Pairs of small drives work the ankles and the waist. One block must hold either pair: 12,000 a year.

Datum: midway between the drives, x along their centres, z along their parallel axes. The drives are 56 mm cylinders at x = ±34. Each gives 25 N m at its peak and has a 3.5 mm hole in its side for a dog-point M5 screw. In the shin these holes face -93 degrees on the right drive and 177 on the left, at z = 0. In the torso they face 45 and 135 degrees, at z = 5.2.

The links hold the block between bosses, 8.6 to 10.6 mm across and 20 mm apart, at x = ±60, y = -22.5. M4 screws pass there inside 6 mm hollow dowels. In the torso, pads also press on both faces, 29 to 32 mm outward from each drive's axis along x. The shin leaves a round room of 65.4 mm about each drive, and one about each M4 screw for the lugs, which narrows from 11 mm to 10.6 at the block's faces. Rods pull with up to 1,090 N.

The block has to grip two cylinders in a room barely wider than they are, so it is two thin rings, 64 mm outside, joined in the middle. Die-cast A380 suits the shape and the volume. The seats are cored under size, then bored to 56.04.

One 4 mm slit runs from seat to seat, and a single M4 x 30 across it closes both rings. I don't trust that grip with the torque. A dog-point screw keys each drive and takes 25 / 0.028 = 890 N. The block has all four M5 threads, two for the shin and two for the torso, so one casting serves both.

Two lugs at the bosses have holes reamed to 6.03 for the hollow dowels, which take the rods' pull in shear. The block is 20 mm thick, to fill the gap and give the torso's pads a ring face. Between the rings, pockets from both sides leave an 8 mm web round the pinch screw.

The model, in FreeCAD:

```python
"""Drive block."""

import math
import FreeCAD as App
import Part
from FreeCAD import Vector

X, Y, Z = Vector(1, 0, 0), Vector(0, 1, 0), Vector(0, 0, 1)
PRESS = 0.03  # here play on the diameter, of the hollow dowels in the lugs
SLIP = 0.04  # play on the diameter of the drives' seats, before they are clamped
PITCH = {4: 0.7}
CLEARANCE = {4: 4.5}
SMALL_D = 56
LOCK_Z, LOCK_SCREW = -22.5, (5, 5, 3.5, 1.5)  # ISO 4028 screw that locks a small drive in its block: thread, length, dog, dog's length
WAIST_BALL = Vector(-39, 20, -19)  # lower rod ends, from the waist's centre
BLOCK_PITCH, BLOCK_D, BLOCK_THICK = 68, 64, 20  # the clamp block that holds two small drives
BLOCK_LUG, BLOCK_BOSS = (60, -22.5), 10.4  # along and across the block; diameter of the lugs and of the bosses that they lie on
BLOCK_SLEEVE = (4.3, 6, 12)  # a hollow dowel round each screw takes the rods' force from lug to boss: bore, outside, length
SHIN_BLOCK_LEAN = 3.4
LINK_PLATE = 4.76  # cranks and rods
BALL_STAND = 6.5


def cone(at, way, d, length, draft):
    """A round bar of diameter d at `at` that widens by `draft` along `way`."""
    return Part.makeCone(d / 2, d / 2 + length * math.tan(math.radians(draft)), length, Vector(*at), way)


def slab(corners, start, end, draft):
    """A polygon carried along z from start to end, growing by `draft`; corners run counterclockwise."""
    flat = [Vector(x, y, 0) for x, y in corners]
    normals = [(b - a).normalize().cross(Z) for a, b in zip(flat, flat[1:] + flat[:1])]
    wires = []
    for level, grow in ((start, 0), (end, abs(end - start) * math.tan(math.radians(draft)))):
        grown = [c + (m + n) * (grow / (1 + m.dot(n))) + Z * level for c, m, n in zip(flat, normals[-1:] + normals, normals)]
        wires.append(Part.makePolygon(grown + grown[:1]))
    return Part.makeLoft(wires, True, True)


def oblong(u0, u1, v0, v1):
    return [(u0, v0), (u1, v0), (u1, v1), (u0, v1)]


BLOCK_WAIST, BLOCK_WEB, BLOCK_SLIT = 19, 8, 4
BLOCK_SCREW = (4, 30, BLOCK_WAIST - BLOCK_SLIT / 2)  # thread, length, grip
BLOCK_SEATS = [(way * BLOCK_PITCH / 2, 0) for way in (-1, 1)]


def drive_block_casting():
    """Two rings, slit from one to the other, and two lugs; the seats are bored, with a lead-in at each end."""
    low, high = -BLOCK_THICK / 2, BLOCK_THICK / 2
    pocket = [(x * way, y * way) for way in (1, -1) for x, y in ((8.5, -21), (2.6, -5), (2.6, 5), (8.5, 21))]
    waist = slab(oblong(-BLOCK_PITCH / 2, BLOCK_PITCH / 2, -BLOCK_WAIST - 0.1, BLOCK_WAIST + 0.1), low, high, -0.6)
    side = [
        cone((-BLOCK_PITCH / 2, 0, low), Z, BLOCK_D, BLOCK_THICK, -1),
        cone((-BLOCK_LUG[0], BLOCK_LUG[1], low), Z, BLOCK_BOSS, BLOCK_THICK, -1),
    ]
    skin = waist.multiFuse(side + [s.mirror(Vector(0, 0, 0), X) for s in side]).removeSplitter()

    skin = skin.cut(slab(pocket, BLOCK_WEB / 2, high + 1, 2))
    skin = skin.cut(slab(pocket, -BLOCK_WEB / 2, low - 1, 2))
    skin = skin.cut(slab(oblong(-10, 10, -BLOCK_SLIT / 2, BLOCK_SLIT / 2), low - 1, high + 1, -1))
    for x, y in BLOCK_SEATS:
        skin = skin.cut(cone((x, y, high + 0.5), -Z, SMALL_D + 2, 4.5, -30))
        skin = skin.cut(cone((x, y, low - 0.5), Z, SMALL_D + 2, 4.5, -30))
        skin = skin.cut(Part.makeCylinder((SMALL_D + SLIP) / 2, BLOCK_THICK + 2, Vector(x, y, high + 1), -Z))
    return skin


def block_holes():
    """One block serves shin and waist, so it has the threads for the lock screws of both."""
    lean = math.radians(SHIN_BLOCK_LEAN)
    tilt = math.radians(45)
    waist_z = LOCK_Z - (WAIST_BALL.x + BALL_STAND + LINK_PLATE)
    drives = [  # seat, height of the lock screw, and its way toward the drive's axis
        (BLOCK_PITCH / 2, 0, Vector(math.sin(lean), math.cos(lean), 0)),
        (-BLOCK_PITCH / 2, 0, Vector(math.cos(lean), -math.sin(lean), 0)),
        (BLOCK_PITCH / 2, waist_z, Vector(-math.sin(tilt), -math.cos(tilt), 0)),
        (-BLOCK_PITCH / 2, waist_z, Vector(math.sin(tilt), -math.cos(tilt), 0)),
    ]
    start = SMALL_D / 2 + LOCK_SCREW[1] - LOCK_SCREW[3] + 1
    locks = [Part.makeCylinder(LOCK_SCREW[0] / 2, 6.5, Vector(x, 0, z) - way * start, way) for x, z, way in drives]
    lugs = [
        Part.makeCylinder((BLOCK_SLEEVE[1] + PRESS) / 2, BLOCK_THICK + 2, Vector(way * BLOCK_LUG[0], BLOCK_LUG[1], -BLOCK_THICK / 2 - 1))
        for way in (1, -1)
    ]

    # clamp screw: clearance up to the slit, thread beyond it
    d, length, grip = BLOCK_SCREW
    clear = Part.makeCylinder(CLEARANCE[d] / 2, BLOCK_WAIST + 1, Vector(0, -BLOCK_WAIST - 1, 0), Y)
    thread_end = -BLOCK_SLIT / 2 + length - grip + 2 * PITCH[d]
    drill_end = thread_end + 2 * PITCH[d]
    r = (d - PITCH[d]) / 2
    thread = Part.makeCylinder(d / 2, thread_end, Vector(0, 0, 0), Y)
    core = Part.makeCylinder(r, drill_end - thread_end, Vector(0, thread_end, 0), Y)
    tip = Part.makeCone(r, 0, 0.6 * r, Vector(0, drill_end, 0), Y)
    tapped = thread.fuse(core).fuse(tip)
    return [*lugs, clear, tapped, *locks]


piece = drive_block_casting()
for hole in block_holes():
    piece = piece.cut(hole)

result = piece
Part.show(result)
```
